Between an earthed metal floor and a circuit board 4.5 mm above it, whose live pins reach 1.9 mm below the board, something must stop mains and 3 kV from striking the floor; 1,000 are needed a year. From the floor's centreline and the unit's rear face, the board covers x -90 to 71, y 3 to 252, on 4.2 mm round supports at (-79, 30), (40, 20), (-26, 99), (-79, 135), (53.5, 160), (-79, 246) and (53.5, 246), already fitted, and two output terminals lie 8.7 mm or more above the floor at x -27.5 and -46.5, y 278 to 287. It must leave free the 6.3 mm nuts at x -88.5, y 20 and 269, and the air slots that start at x 76 beside the board and fill x -5.5 to 46, y 260 to 284 ahead of it.

The pins come within 2.6 mm of the floor, too little air to rely on at 3 kV, so a solid layer is needed. I use self-adhesive polyester film, 0.5 mm thick, cut on a steel-rule die; it takes little of the height under the board.

The main area runs from x -85 to 75 and y 3 to 254. The left edge stops 0.35 mm short of the nut, and the right edge 1 mm short of the slots. That leaves the board's left 5 mm uncovered, so no live pin may come through there. A tongue from x -70 to -12 runs on to y 290, under both output terminals and clear of the front slots.

Holes of 4.8 mm drop over the 4.2 mm supports. The narrowest web, beside the left-hand holes, is 3.6 mm, which the die cuts cleanly. Corners are rounded to 3 mm.

The part in CadQuery (millimetres):

```python
"""Insulating sheet."""

import cadquery as cq

CLINCH_M3 = 4.2
SHEET_T, SHEET_X, SHEET_TONGUE = 0.5, -85, (-70, -12, 290)
BOARD_X, BOARD_Y = (-90, 71), (3, 252)
STANDOFFS = [(-79, 30), (40, 20), (-79, 135), (53.5, 160), (-79, 246), (53.5, 246), (-26, 99)]

left, right, end = SHEET_TONGUE
outline = [
    (SHEET_X, BOARD_Y[0]),
    (BOARD_X[1] + 4, BOARD_Y[0]),
    (BOARD_X[1] + 4, BOARD_Y[1] + 2),
    (right, BOARD_Y[1] + 2),  # under the jacks
    (right, end),
    (left, end),
    (left, BOARD_Y[1] + 2),
    (SHEET_X, BOARD_Y[1] + 2),
]

result = (
    cq.Workplane("XY")
    .polyline(outline)
    .close()
    .extrude(SHEET_T)
    .edges("|Z")
    .fillet(3)
    .faces(">Z")
    .workplane(origin=(0, 0, 0))
    .pushPoints(STANDOFFS)
    .hole(CLINCH_M3 + 2 * 0.3)
)
```
